At the stern of a small survey boat, a tracking blade hangs from a plate that lies on a 1.3 mm plastic deck. The deck can't carry the blade's knocks, so we need a support inside that passes them to the floor.

Datum: the centreline at the transom, y forward, z up from the hull joint. The deck's underside is flat at z 4.7 as far as y 12 and 13 mm to each side, and rises beyond; the floor is at z -16.7. The plate, 22 mm wide and 3 mm thick, reaches from y -7.5 to y 10. Three M2.5 screws, 8 mm long, come down through it at x -7.5, 0 and 7.5, y 6. The blade's tip, at z -55, is struck aft with 10 N.

Free room runs from the transom's inner face (y 2.6 at the floor) to y 50, and 27 mm to each side, where water tubes pass. The support goes in with the deck and can't be reached afterwards. It may get damp. Make three a year.

The blow tips the plate about its forward edge, at y 10, only 4 mm ahead of the screws. The pull is therefore 10 x 61 / 4 = 150 N, or about 50 N a screw. That calls for metal threads, so three M2.5 inserts are melted into 3.5 mm holes, 6 mm deep.

Under the plate I put a solid block from y 3 to y 12. It holds the inserts, and it also lies under the edge that presses down. From the block, two 2 mm webs slope to a 2 mm foot that reaches y 30. The foot and block give 24 x 27 mm of glue face on the floor.

Powder-printed PA12 needs no tool for three pieces. It is printed on its side, so that the webs lie within the layers. The piece is 21.0 mm high, which leaves 0.4 mm at the floor for thickened epoxy. A plain 0.09 mm glue line is too little: powder printing holds only about 0.3 mm either way, so a tall piece would hold the deck some 0.2 mm off its joint. With 0.4 mm, a tall piece still clears the floor by 0.1 mm. The screws fix the piece to the deck first and so set its position, and the foot is bonded as the deck goes on.

The model, in build123d:

```python
"""Transom knee. Screwed under the deck first, which places it, and bonded to the floor as the deck goes on. The floor is the roof of the tunnel under the boat, hence ROOF."""

from build123d import *

WALL = 1.3
KNEE_GAP = 0.4  # thickened epoxy under the foot, since a printed piece may be 0.3 too tall
ROOF = 18
NOTCH_Z = 6
NOTCH_Y = 12
KNEE_SCREWS, FITTING_SCREWS = ([(x, y) for x in (-7.5, 0, 7.5)] for y in (6, -4.8))
KNEE_W, KNEE_Y, KNEE_T = 24, (3, NOTCH_Y, 30), 2  # y: aft face, end of the top, end of the foot
ROOF_Z = WALL - ROOF
UP = (Align.CENTER, Align.CENTER, Align.MIN)
DOWN = (Align.CENTER, Align.CENTER, Align.MAX)

(aft, fore, toe), low, top = KNEE_Y, ROOF_Z + KNEE_GAP, NOTCH_Z - WALL
with BuildPart() as knee:
    with BuildSketch(Plane.YZ) as side:
        Polygon((aft, low), (toe, low), (toe, low + KNEE_T), (fore, top - 3), (fore, top), (aft, top), align=None)
        chamfer(side.vertices().group_by(Axis.X)[0], 0.4)
    extrude(amount=KNEE_W / 2, both=True)
    with Locations((0, toe, low + KNEE_T)):
        Box(KNEE_W - 2 * KNEE_T, 2 * (toe - fore), 30, align=UP, mode=Mode.SUBTRACT)
    with Locations(*[(x, y, top) for x, y in KNEE_SCREWS]):
        Cylinder(1.75, 6, align=DOWN, mode=Mode.SUBTRACT)

result = knee.part
```
